Background: on each side of a tracked beach robot a steel frame rail lies just under the aluminium body. Its outer face needs a cover against thrown sand.

Requirements, with y toward the tail and heights from the ground:

- Cover the rail's outer face, from 310 to 350 high, between y = -190 and the rail's end at y = 600.
- The rail's outer face lies 460 mm from the centre line. Do not touch it.
- Attach to the body's flat 2 mm aluminium underside, at height 350, which spans 438 to 505 mm from the centre line. Near the tail it has a gap: 464 mm out, there is no sheet between y = 574 and y = 600.
- The rubber track runs below, its top at up to 289. Stay at least 10 mm above it.
- There is no load beyond sand and an occasional knock.
- 120 a year, both sides together.

A flat strip does this job. I cut it by laser from 2 mm aluminium 5052, so it can be welded straight to the underside of the body and coated with it. It bridges the gap near the tail, and a short weld behind the gap holds its end.

It is 802 mm long and 42 high. That covers the 40 mm rail with 2 mm to spare and ends at height 308, which leaves 19 mm over the track. Set with its inner face 463 mm from the centre line, it clears the rail by 3 mm.

The strip has no bends or holes, and the same piece fits left and right. The two lower corners are rounded to 4 mm and the long edges broken by 0.3 mm, since they hang where someone cleaning the track will reach.

CAD program (build123d, mm):

```python
"""Skirt. Hangs from the body's underside, outside the frame rail.
Here x runs toward the tail from the brief's y = -192, y runs up from the underside at height 350, and z goes through the sheet."""

import collections
from build123d import *

EDGE_BREAK, SHORT_EDGE = 0.3, 30  # brushed onto the cut edges of long blanks, and drawn where a hand meets them
SKIN = 2
SKIN_R = 4
SKIRT_SPAN = (-192, 610)
SKIRT_H = 42


def cut_edges(sheet, shortest=SHORT_EDGE):
    """The edges that the laser leaves round both faces of a flat or bent sheet."""
    beside, flats = collections.defaultdict(list), sheet.faces().filter_by(GeomType.PLANE).sort_by(SortBy.AREA, reverse=True)
    for face in sheet.faces():
        for edge in face.edges():
            beside[edge].append(face)
    skins, found = [flats[0], next(f for f in flats if f.normal_at().dot(flats[0].normal_at()) < -0.9999)], ShapeList()
    for face in skins:
        for edge in face.edges():
            for other in (f for f in beside[edge] if f not in skins):
                if other.normal_at(edge @ 0.5).dot(face.normal_at(edge @ 0.5)) > 0.999:
                    skins.append(other)
                elif edge.length > shortest and not edge.is_closed:  # round holes and short edges are drawn square
                    found.append(edge)
    return found


brushed = True

with BuildPart() as skirt:
    with BuildSketch() as sketch:
        Rectangle(SKIRT_SPAN[1] - SKIRT_SPAN[0], SKIRT_H, align=(Align.MIN, Align.MAX))
        fillet(sketch.vertices().group_by(Axis.Y)[0], SKIN_R)
    extrude(amount=SKIN)
    if brushed:
        chamfer(cut_edges(skirt.part), EDGE_BREAK)

result = skirt.part
```
